This lid closes the back of a robot's joint drive and holds its circuit board down. Measure from the board's outer face (z = 0) on the drive's axis.

- The board is 79 mm across and 1.6 mm thick, and lies in a 79.2 mm recess. The case's rim, 90 mm outside, stands at z = 1.
- Four M3 screws on an 84.5 mm circle, at 45° to the axes, pass through into the case. Two M3 threads on the same circle, at 0° and 180°, take an outer cap.
- Keep open for plugs, on both sides: x 7.2 to 23.8 with y −24 to 15.5, and x 23.8 to 35.2 with y −14 to 12.5; their corners may be rounded.
- A cable on the axis is held by a rubber grip made for a 12 mm hole in a 1 mm panel.
- Another cable needs a 2.5 mm tie at x = 0, y = 29.
- The lid itself may not stand beyond z = 4; the screws' heads, the grip, the tie and the plugs may.

Loads are light. Indoor use. We need 900 a year.

The lid has to press on the board's edge, seat on the case and leave the plugs free, all within 4 mm.

I turn it from 6061, because every seat is round, and then mill the windows.

- A 79.1 mm spigot, 0.3 mm high, enters the recess and presses on the board's rim through a soft silicone O-ring, 77 × 1 mm, so that the board needs no screws of its own. A bare spigot 1 mm high would only touch, because the case's rim also stands 1 mm over the board; a 1.6 mm board may be 10 % thinner, and would then lie 0.16 mm loose. The ring has 0.54 to 0.86 mm of height, for boards 10 % thicker to 10 % thinner, so it is squeezed by 0.46 to 0.14 mm and presses on all of them, while the flange stays on the case. A higher spigot won't do instead: it holds the flange off the case, and the screws, which pull outside it, then bow the roof out past z = 4.
- Outside it a flange 2.4 mm thick lies on the case and takes the screws. All six holes are 3.4 mm.
- The roof is 1 mm thick, as the cable grip demands, and leaves 2.4 mm over the board.
- The windows follow the plugs, with a slanted edge where the long and the short area meet at −y. The bar between them is 14.4 mm wide and holds the 12 mm bore.
- Two slots at y = 29 leave a 2.8 mm bar, round which the tie goes.

The total height is 2.7 mm, and the lid ends at z = 3.4.

The part in CadQuery (millimetres):

```python
"""Large module cover. Presses on the board's rim through an O-ring; the plugs lie in its windows, one cable is gripped in its bore and another is tied to its bar.

The board's outer face is z = -50.6 here, and outward is -z: the lid ends at z = -54.
"""

import cadquery as cq

CLEAR = {2: 2.4, 2.5: 2.9, 3: 3.4, 4: 4.5, 5: 5.5, 6: 6.6, 8: 9.0}  # ISO 273 medium
LEAD = 0.4  # lead-in chamfer


class Module:
    """A joint module along z. The output face is z = 0 and the case lies below it."""

    def __init__(self, case_d, rear_circle, rear_m, gear_end, stator_d):
        self.case_d = case_d
        self.rear_circle = rear_circle
        self.rear_m = rear_m
        self.gear_end = gear_end
        self.stator_d = stator_d

    def z(self, station):
        """A station of the motor's stack, which is counted from the reducer's datum."""
        return -self.gear_end - STACK[station]

    @property
    def board_d(self):
        return self.stator_d + 1


LARGE = Module(case_d=90, rear_circle=84.5, rear_m=3, gear_end=29, stator_d=78)
STACK = {"board top": 21.6, "bell end": 22.6, "roof": 24, "back": 25}
SOCKET_X, SOCKET_SLOT = 15.5, (16.6, 32, 0.5)  # x of the long windows' middles, and their width; the other two sizes aren't used on this lid
TIE_SLOT, TIE_PITCH = (5, 2.2), 5  # the tie's slots: length and width, and their pitch, for a 2.5 cable tie
SPUR_PEG = (29.5, 2.5)
TRUNK_SLOT, SPUR_SLOT, TRUNK_BRIDGE = (-24, 15.5), (11.5, -14, 12.5), 29  # the long windows: y, y; the short ones: width, y, y; y of the tie's bar
COVER_BORE = 12
SPIGOT_H = 0.3  # leaves 0.7 over the board's rim for a soft silicone O-ring, 77 x 1
REAR_BOLTS = 4


m = LARGE

back, roof, bell_end = m.z("back"), m.z("roof"), m.z("bell end")
spigot_end = bell_end + SPIGOT_H
spigot_r, case_r, bore_r = (m.board_d + 0.1) / 2, m.case_d / 2, COVER_BORE / 2
recess_r = (m.board_d - 2) / 2

cover = (
    cq.Workplane("XZ")
    .polyline([
        (recess_r, spigot_end),
        (spigot_r - 0.2, spigot_end), (spigot_r, spigot_end - 0.2),
        (spigot_r, bell_end),
        (case_r - LEAD, bell_end), (case_r, bell_end - LEAD),
        (case_r, back + 0.2), (case_r - 0.2, back),
        (bore_r + 0.3, back), (bore_r, back + 0.3),
        (bore_r, roof),
        (recess_r, roof),
    ])
    .close()
    .revolve(360, (0, 0, 0), (0, 1, 0))
)

depth = m.z("board top") - back
outside = cq.Workplane("XY", origin=(0, 0, back))

for start, count in ((45, REAR_BOLTS), (0, 2)):
    cover = cover.cut(
        outside.polarArray(m.rear_circle / 2, start, 360, count)
        .circle(CLEAR[m.rear_m] / 2)
        .extrude(depth, combine=False)
    )

wide = SOCKET_SLOT[0]
inner, middle, outer = SOCKET_X - wide / 2, SOCKET_X + wide / 2, SPUR_PEG[0] + SPUR_SLOT[0] / 2
(low, high), (_, spur_low, spur_high) = TRUNK_SLOT, SPUR_SLOT
window = (
    outside.polyline([
        (inner, low), (middle, low), (outer, spur_low), (outer, spur_high),
        (middle, spur_high), (middle, high), (inner, high),
    ])
    .close()
    .extrude(depth, combine=False)
    .edges("|Z and (<Y or >X)").fillet(3.2)
    .edges("|Z and >Y").fillet(1.2)
)
cover = cover.cut(window).cut(window.mirror("YZ"))

tie_slots = (
    outside.center(0, TRUNK_BRIDGE)
    .rarray(TIE_PITCH, 1, 2, 1)
    .slot2D(*TIE_SLOT, 90)
    .extrude(depth, combine=False)
)
cover = cover.cut(tie_slots)

result = cover
```
